- Shuts the gap between a robot's rising deck and its body, so that no finger gets under the deck. Two pieces complete the ring; 400 a year.
- Datum: underside of the deck, lowered. The deck rises 60 mm.
- Deck: 5 mm aluminium 5052. Its rim is 476 × 626 mm, with end arcs of 588 mm radius and corners of 143 mm.
- Body mouth: 1 mm outside the deck's rim all round, with its upper edge 10.1 mm below the datum.
- A sensor barrel crosses the skirt's path at the middle of the nose, its top 75 mm below the datum.
- At the tail, a fixed ledge lies 82 mm below the datum.
- No load but a hand's push.

With the deck up, the mouth's edge is 10.1 + 60 = 70.1 mm below it. A skirt 78 mm deep still overlaps by nearly 8 mm. Lowered, it stops 4 mm above the tail ledge.

I make it from 2 mm 5052-H32, the deck's own alloy, so it can be welded under the rim. The strip is laser cut flat, then rolled to 586 mm at the end and 141 mm at the corners. That puts its outer face 2 mm inside the rim and 3 mm from the mouth.

A closed ring would be awkward to roll. Split across the middle of the straight sides, it becomes two identical pieces with a 0.5 mm seam.

The sensor barrel would foul the lower edge, so a notch 30 mm wide and 5 mm high clears it and leaves 3 mm of overlap there. Both pieces have the notch, and either one fits either end.

The model, in OpenSCAD:

```openscad
/*
Deck skirt. Two of these, rolled and welded under the deck's rim, shut the gap to the shell over the whole stroke.

The nose points to -y, and the origin is on the floor under the robot's middle: the datum, the lowered deck's underside, is z = 281.
*/

$fn = 96;  // steps in each arc of the nose

eps = 0.01;
WIDTH = 500;
LENGTH = 650;
END_R = 600;
CORNER_R = 155;
DECK_Z = 281;
SKIRT_INSET = 14;
SKIRT_T = 2;
SKIRT_Z = 203;  // raised, it still reaches 8 into the shell's mouth
SKIRT_SEAM = 0.5;
SKIRT_NOTCH = [30, 5];
END_Y = END_R - LENGTH / 2;  // centre of the nose's arc
CORNER_X = WIDTH / 2 - CORNER_R;
BLEND = asin(CORNER_X / (END_R - CORNER_R));  // where the end arc meets the corner
CORNER_Y = (END_R - CORNER_R) * cos(BLEND) - END_Y;

// The point of the plan whose normal is turned so far from the nose toward +x, standing out from the body's outline.
function on_nose(turn, out = 0) =
    abs(turn) <= BLEND
        ? [(END_R + out) * sin(turn), END_Y - (END_R + out) * cos(turn)]
        : [sign(turn) * CORNER_X + (CORNER_R + out) * sin(turn), -CORNER_Y - (CORNER_R + out) * cos(turn)];

// Three arcs round the nose.
function nose_line(sweep, out) =
    let (turns = [-sweep, -BLEND, BLEND, sweep])
    concat(
        [for (k = [0:2], i = [0:$fn - 1]) on_nose(turns[k] + (turns[k + 1] - turns[k]) * i / $fn, out)],
        [on_nose(sweep, out)]
    );

// The nose half of the body's outline from above, with its sides running back to y = back.
module plan(out, back) {
    polygon(concat(
        nose_line(90, out),
        [for (s = [1, -1]) [s * (WIDTH / 2 + out), back]]
    ));
}

difference() {
    translate([0, 0, SKIRT_Z])
        linear_extrude(height = DECK_Z - SKIRT_Z)
            difference() {
                plan(-SKIRT_INSET, -SKIRT_SEAM / 2);
                plan(-SKIRT_INSET - SKIRT_T, eps);
            }

    // clears the sensor barrel
    translate([-SKIRT_NOTCH[0] / 2, -LENGTH / 2, SKIRT_Z - eps])
        cube([SKIRT_NOTCH[0], LENGTH, SKIRT_NOTCH[1] + eps]);
}
```
